The middle shaft of a two-stage wheel gearbox, for a robot that reverses hard and gets hit. Quantity: two a year.

All positions run along the shaft from the bulkhead's face, outward positive.
- Bearings 6001 (12 × 28 × 8 mm, inner ring 17.1 mm outside) at −8 to 0 and 36 to 44 mm.
- Input gear: 63 teeth, module 1, at 2 to 16 mm. It has a 15 mm bore with a 5 mm keyway, and must not move along the shaft.
- Output: the shaft drives a 48-tooth gear of module 1.5, 20 degree pressure angle, at 18 to 34 mm. That gear's axis is 49.5 mm away, and it turns 2.67 times slower.

Speed is 1,520 rpm. At wheel skid the shaft passes 12.4 N m, both ways. The gearbox is closed and packed with grease.

The output side calls for 18 teeth of module 1.5, whose root circle is 23.2 mm. A separate pinion keyed to a 15 mm shaft would keep only 1.8 mm of steel over its keyway. The teeth are therefore cut into the shaft itself, which is turned and hobbed from 16MnCr5. The teeth are case-hardened and the seats ground.

At skid the tooth force is 12.4 N m / 13.5 mm = 920 N, about 123 MPa at the tooth root over 16 mm.

The toothed part runs from 16 to 35 mm, so it overlaps the mating gear at both ends. Its inner end is also the shoulder that the input gear is pressed against, on a 15.03 mm seat with a 12 mm long key. At the outer end a 16 mm collar meets the bearing's inner ring. It is smaller than the ring's 17.1 mm, so it can't rub on the seal.

CAD program (FreeCAD, mm):

```python
"""Layshaft."""

import math

import FreeCAD as App
import Part
from FreeCAD import Vector

KEYWAY = {4: (2.5, 1.8), 5: (3, 2.3), 6: (3.5, 2.8)}  # DIN 6885: depth in the shaft and in the hub, by key width
LEAD_IN = 0.5


def polar(radius, angle):
    return Vector(radius * math.cos(math.radians(angle)), radius * math.sin(math.radians(angle)), 0)


SECOND_MODULE = 1.5
LAYSHAFT_TEETH = 18
PRESSURE_ANGLE, BACKLASH = 20, 0.08
LAY_BEARING = (12, 17.1, 28, 8)
LAY_GEAR_Z, LAY_GEAR_W, LAY_GEAR_BORE, LAY_KEY = 2, 14, 15, (5, 12)
GEAR_ROOM = 36
PRESS = 0.03
LAY_JOURNAL = LAY_BEARING[0] + 0.01
LAY_COLLAR_D = 16
LAY_GEAR_TOP = LAY_GEAR_Z + LAY_GEAR_W
LAY_KEY_Z = LAY_GEAR_Z + LAY_GEAR_W / 2 - 0.5
# the turned core; the teeth stand on it from LAY_GEAR_TOP to GEAR_ROOM - 1
LAYSHAFT_OUTSIDE = [(LAY_JOURNAL, -LAY_BEARING[3], LEAD_IN), (LAY_JOURNAL, 0), (LAY_GEAR_BORE + PRESS, 0, 0.3),
                    (LAY_GEAR_BORE + PRESS, GEAR_ROOM - 1), (LAY_COLLAR_D, GEAR_ROOM - 1), (LAY_COLLAR_D, GEAR_ROOM),
                    (LAY_JOURNAL, GEAR_ROOM), (LAY_JOURNAL, GEAR_ROOM + LAY_BEARING[3], LEAD_IN)]


def chamfered(corners):
    """The points of a closed outline whose corners (x, y) or (x, y, chamfer) are given in order."""
    points = []
    for k, (x, y, *size) in enumerate(corners):
        for other in (corners[k - 1], corners[(k + 1) % len(corners)]) if size else ():
            share = size[0] / math.dist((x, y), other[:2])
            points.append((x + (other[0] - x) * share, y + (other[1] - y) * share))
        if not size:
            points.append((x, y))
    return points


def half_section(outside):
    """The outline (r, z) that a turned piece is revolved from."""
    inside = [(0, outside[0][1]), (0, outside[-1][1])]
    return chamfered([(d / 2, *rest) for d, *rest in outside + inside[::-1]])


def key_seat(shaft, width, length, z):
    """The room for a round-ended key on a shaft along z, facing +x."""
    x = shaft / 2 - KEYWAY[width][0]
    r = width / 2
    low, high = z - length / 2 + r, z + length / 2 - r
    outline = Part.Wire([
        Part.LineSegment(Vector(x, r, low), Vector(x, r, high)).toShape(),
        Part.Arc(Vector(x, r, high), Vector(x, 0, high + r), Vector(x, -r, high)).toShape(),
        Part.LineSegment(Vector(x, -r, high), Vector(x, -r, low)).toShape(),
        Part.Arc(Vector(x, -r, low), Vector(x, 0, low - r), Vector(x, r, low)).toShape(),
    ])
    return Part.Face(outline).extrude(Vector(width, 0, 0))


def tangent_arc(start, end, tangent):
    """The arc from start to end that leaves start along the unit vector tangent."""
    chord = end - start
    along = chord * (1 / chord.Length)
    towards = tangent + along
    middle = start + towards * (chord.Length / 2 / towards.dot(along))
    return Part.Arc(start, middle, end).toShape()


def gear_outline(module, teeth):
    """Involute teeth, one of them on +x."""
    pitch = module * teeth / 2
    base, tip, root = pitch * math.cos(math.radians(PRESSURE_ANGLE)), pitch + module, pitch - 1.25 * module

    def involute(r):
        pressure = math.acos(min(base / r, 1))
        return math.degrees(math.tan(pressure) - pressure)

    def half(r):
        return 90 / teeth - math.degrees(BACKLASH / 2 / pitch) + involute(pitch) - involute(r)

    start = max(base, root + 0.35 * module)
    flank = [(r, half(r)) for r in (start + (tip - start) * k / 4 for k in range(5))]
    foot = min(flank[0][1] + math.degrees(0.3 * module / root), 170 / teeth)
    edges = []
    for middle in (360 * k / teeth for k in range(teeth)):
        for side in (-1, 1):
            points = [polar(r, middle + side * a) for r, a in flank]
            curve = Part.BSplineCurve()
            curve.interpolate(points)
            face = curve.toShape()
            tangent = face.tangentAt(face.FirstParameter) * -1
            edges += [face, tangent_arc(points[0], polar(root, middle + side * foot), tangent)]
        edges.append(Part.Arc(polar(tip, middle - half(tip)), polar(tip, middle), polar(tip, middle + half(tip))).toShape())
        edges.append(Part.Arc(polar(root, middle + foot), polar(root, middle + 180 / teeth),
                              polar(root, middle + 360 / teeth - foot)).toShape())
    return Part.Face(Part.Wire(Part.sortEdges(edges)[0]))


seat = key_seat(LAY_GEAR_BORE, *LAY_KEY, LAY_KEY_Z)

gear = gear_outline(SECOND_MODULE, LAYSHAFT_TEETH).extrude(Vector(0, 0, GEAR_ROOM - 1 - LAY_GEAR_TOP))
gear.translate(Vector(0, 0, LAY_GEAR_TOP))

section = [Vector(r, 0, z) for r, z in half_section(LAYSHAFT_OUTSIDE)]
shaft = Part.Face(Part.makePolygon(section + section[:1])).revolve(Vector(0, 0, 0), Vector(0, 0, 1), 360)
shaft = shaft.fuse(gear).cut(seat).removeSplitter()

result = shaft
Part.show(result)
```
